- Joins a robot's last joint to its tool. 200 a year.
- Datum: tool face; depths run back from it.
- Tool: ISO 9409-1-50 with 63 h8 rim, 31.5 H7 recess, six M6 on a 50 mm circle from 0°, 6 mm pin at 270°.
- Joint, at 61 deep: 60 mm face, 42 mm spigot, 3 mm dowel on a 49.5 mm circle at 11.25°, its hole H7 and within a 0.025 mm position zone from face and bore. A wedge clamp grips a 60 mm collar 2.8 thick and needs a 56 mm groove up to 56 deep.
- A rubber bead presses forward at 56 deep, on 78 to 79.4 mm diameter.
- Plastic sleeve: 76.6 mm bore, 80.6 at its mouth; M3 screws at 36 deep, 40°, 90° and 140°. Its front cap stops at 13 deep.
- Inside: 41 mm circuit board, M2.5 screws on a 36.5 mm circle at 90° and 270°. At 36 deep, socket screwed into an M8 x 1 thread at 0° and 10 mm lead seal at 270°.
- 70 N m; 3 kg tool.

Nearly every interface is round and shares one axis, so the flange is turned from 6061 bar in two chuckings. The tool's threads and pin hole follow on the mill. So does the joint's dowel hole, reamed with the 42 mm bore clocked true, as a jig does not surely hold 0.025 mm. The other holes are drilled in a jig.

From the back a 42 mm bore takes the spigot and runs on to 20.5 mm behind the tool face, which makes room for the circuit board. The tool recess is 18 mm deep, so a floor of 2.5 mm closes the joint toward the tool.

The narrowest ring is the clamp groove, 56 mm outside and 42 inside. At 70 N m its shear is 70,000 x 28 / 660,000 = 3 MPa, so aluminium is ample.

The body is 76 mm across, too small for the rubber bead. A rim of 80 x 1.5 mm gives the bead its shoulder and hides in the sleeve's wider mouth. The wall of 17 mm round the bore holds the sleeve's screws in blind threads, so they open no leak.

The part in OpenSCAD (millimetres):

```openscad
// Tool flange.

$fn = 96;

WRIST = 250;
SEAM = 184;  // the fixed link's face, along the roll axis
BAND_W = 10;
FIT = 0.03;
LEAD_IN = 0.5;
EDGE = 0.3;
DOWEL_D = 3;
DOWEL_L = 8;
SENSOR_DOWEL_AT = 11.25;
sensor_d = 60;
rim_pc = 49.5;
rim_bore = 38;
JOINT_AT = 5;
COLLAR_T = 2.8;
GROOVE_DEPTH = 2;
pilot_d = rim_bore + 4;

// ISO 9409-1-50, with six M6 threads
FLANGE_D = 63;
FLANGE_BORE = 31.5;
FLANGE_PC = 50;
FLANGE_BOLTS = 6;
FLANGE_PIN = 6;
FLANGE_BORE_DEPTH = 18;
FLANGE_PIN_DEPTH = 8;
FLANGE_BODY_D = 76;
FLANGE_STEP = 13;
FLANGE_FLOOR = 20.5;
BAND_STOP_D = 80;
BAND_STOP_T = 1.5;
NOSE_WIRE_Z = -36;
NOSE_SCREWS = [40, 90, 140];
TOOL_BOARD_PC = 36.5;
TOOL_SOCKET_D = 8;  // an M8 x 1 thread, drawn as a plain hole
WIRE_HOLE = 10;

back = -(WRIST - SEAM - JOINT_AT);
band_end = back + BAND_W - JOINT_AT;

// The point at a distance from p on the way to q.
function toward(p, q, distance) =
    let (a = [p[0], p[1]], b = [q[0], q[1]])
    a + (b - a) * distance / norm(b - a);

// An outline of [radius, z], in which a third figure chamfers that corner.
function broken(points) =
    let (n = len(points))
    [for (k = [0 : n - 1])
        let (p = points[k])
        each (len(p) == 2 ? [p] : [
            toward(p, points[(k + n - 1) % n], p[2]),
            toward(p, points[(k + 1) % n], p[2])
        ])];

// A blind hole down from z = 0, with the drill's point.
module drilled(diameter, depth) {
    rotate_extrude()
        polygon([[0, 1], [diameter / 2, 1], [diameter / 2, -depth], [0, -depth - 0.3 * diameter]]);
}

// A blind tapped hole down from z = 0.
module tapped(size, pitch, length) {
    core = (size - pitch) / 2;
    depth = length + 2.5 * pitch;
    rotate_extrude()
        polygon([
            [0, 0.2], [size / 2, 0.2], [size / 2, -length],
            [core, -length], [core, -depth], [0, -depth - 0.6 * core]
        ]);
}

module through(diameter, depth) {
    translate([0, 0, -depth])
        cylinder(d = diameter, h = depth + 0.5);
}

// Turns a hole that points down to point at the axis, from the side of the body.
module inward(angle) {
    rotate([0, 0, angle])
        translate([FLANGE_BODY_D / 2, 0, NOSE_WIRE_Z])
            rotate([0, 90, 0])
                children();
}

module flange_body() {
    rim = (FLANGE_D - FIT) / 2;
    body = FLANGE_BODY_D / 2;
    outside = sensor_d / 2;
    root = outside - GROOVE_DEPTH;
    rotate_extrude($fn = 192)
        polygon(broken([
            [0, -FLANGE_BORE_DEPTH],
            [FLANGE_BORE / 2, -FLANGE_BORE_DEPTH],
            [FLANGE_BORE / 2, 0, LEAD_IN],
            [rim, 0, LEAD_IN],
            [rim, -FLANGE_STEP],
            [body, -FLANGE_STEP, LEAD_IN],
            // band stop
            [body, band_end + BAND_STOP_T],
            [BAND_STOP_D / 2, band_end + BAND_STOP_T, EDGE],
            [BAND_STOP_D / 2, band_end],
            // collar, from its groove to its face
            [root, band_end],
            [root, back + COLLAR_T],
            [outside, back + COLLAR_T],
            [outside, back],
            [pilot_d / 2, back, LEAD_IN],
            [pilot_d / 2, -FLANGE_FLOOR],
            [0, -FLANGE_FLOOR]
        ]));
}

module tool_flange() {
    difference() {
        flange_body();

        for (k = [0 : FLANGE_BOLTS - 1])
            rotate([0, 0, 360 * k / FLANGE_BOLTS])
                translate([FLANGE_PC / 2, 0, 0])
                    tapped(6, 1, 10);

        translate([0, -FLANGE_PC / 2, 0])
            drilled(FLANGE_PIN, FLANGE_PIN_DEPTH + 1);

        // sensor dowel
        rotate([0, 0, SENSOR_DOWEL_AT])
            translate([rim_pc / 2, 0, back])
                rotate([180, 0, 0])
                    drilled(DOWEL_D, DOWEL_L - 2);

        // tool board screws
        for (angle = [90, 270])
            rotate([0, 0, angle])
                translate([TOOL_BOARD_PC / 2, 0, -FLANGE_FLOOR])
                    rotate([180, 0, 0])
                        tapped(2.5, 0.45, 6);

        for (angle = NOSE_SCREWS)
            inward(angle) tapped(3, 0.5, 7);

        inward(0) through(TOOL_SOCKET_D, FLANGE_BODY_D / 4);
        inward(-90) through(WIRE_HOLE, FLANGE_BODY_D / 4);
    }
}

tool_flange();
```
